A car's inside door lever has to close by itself and stay shut over bumps. Please design the spring for it; we build 30,000 handles a year.

The datum is the lever's pivot axis. The spring sits on an 8.5 mm hub, in a room 7.2 mm long and 6.2 mm in radius. One end bears on the underside of a fixed deck 5.7 mm above the axis; this face runs from 12 to 26 mm along the handle. The other end bears on a wall inside the lever, 6.2 mm behind the axis, which reaches about 12 mm below it. These two sizes are taken square to the wall and along it: with the lever closed it leans 21° from the vertical, its foot to the rear.

The lever swings 42°. We want at least 80 N mm with the lever closed and no more than 250 N mm fully open. Air inside the door is dry but can condense, at −30 to 80 °C.

The room round the hub suits a torsion coil. I use 1.2 mm spring steel wire, CNC coiled and phosphated against light rust.

The mean diameter is 10.2 mm. This leaves a 9 mm bore over the hub and puts the top of the coil level with the deck's underside, so the 25 mm leg runs straight along the deck. The 7 mm leg lies against the lever's wall.

With 4.18 turns the rate is 206,000 × 1.2⁴ / (10.8 × 10.2 × 4.18 × 360) = 2.6 N mm per degree. Fitted with 40° of preload, it gives about 100 N mm closed and 210 N mm open. The open stress is 32 × 210 / (π × 1.2³) = 1,240 MPa, which hard-drawn spring wire of this size can bear.

Opening the lever winds the coil tighter; the bore shrinks to about 8.7 mm and still clears the hub. The coil is 6.6 mm long over the wire.

These sizes and the model show the spring as fitted, with the lever closed. It must be coiled 40° less wound than that: 4.07 turns at a mean diameter of 10.5 mm. Coiled to the model as drawn, it would have no preload and give no torque with the lever closed.

The model, in FreeCAD:

```python
"""Return spring, drawn as fitted with the lever closed; its free shape is 40° less wound.

Z is the pivot axis, +X points up to the deck and -Y forward along the handle.
"""

from math import cos, pi, radians, sin

import FreeCAD as App
import Part
from FreeCAD import Vector

WALL = 2
DECK_Z = 7.7
UNDER_Z = DECK_Z - WALL
LEVER_LEAN = -21
WIRE = 1.2
PITCH = 1.3
TURNS = 4
LONG_LEG = 25
SHORT_LEG = 7
SPLAY = 4
COIL_R, WRAP = UNDER_Z - WIRE / 2, TURNS * 360 + 90 + LEVER_LEAN - SPLAY
COIL_L = PITCH * WRAP / 360


def polar(radius, angle):
    return radius * cos(radians(angle)), radius * sin(radians(angle))


coil = Part.Wire(Part.makeHelix(PITCH, COIL_L, COIL_R).Edges)
start = Part.makeCircle(
    WIRE / 2, Vector(COIL_R, 0, 0), Vector(0, 2 * pi * COIL_R, PITCH)
)
spring = coil.makePipeShell([Part.Wire(start)], True, True)

# The legs run level from the slightly tilted ends of the coil.
ends = sorted(
    (face for face in spring.Faces if isinstance(face.Surface, Part.Plane)),
    key=lambda face: face.CenterOfMass.z,
)
long_leg = ends[0].extrude(Vector(0, -LONG_LEG, 0))
short_leg = ends[-1].extrude(Vector(*polar(SHORT_LEG, WRAP + 90), 0))

result = spring.fuse(long_leg).fuse(short_leg)
Part.show(result)
```
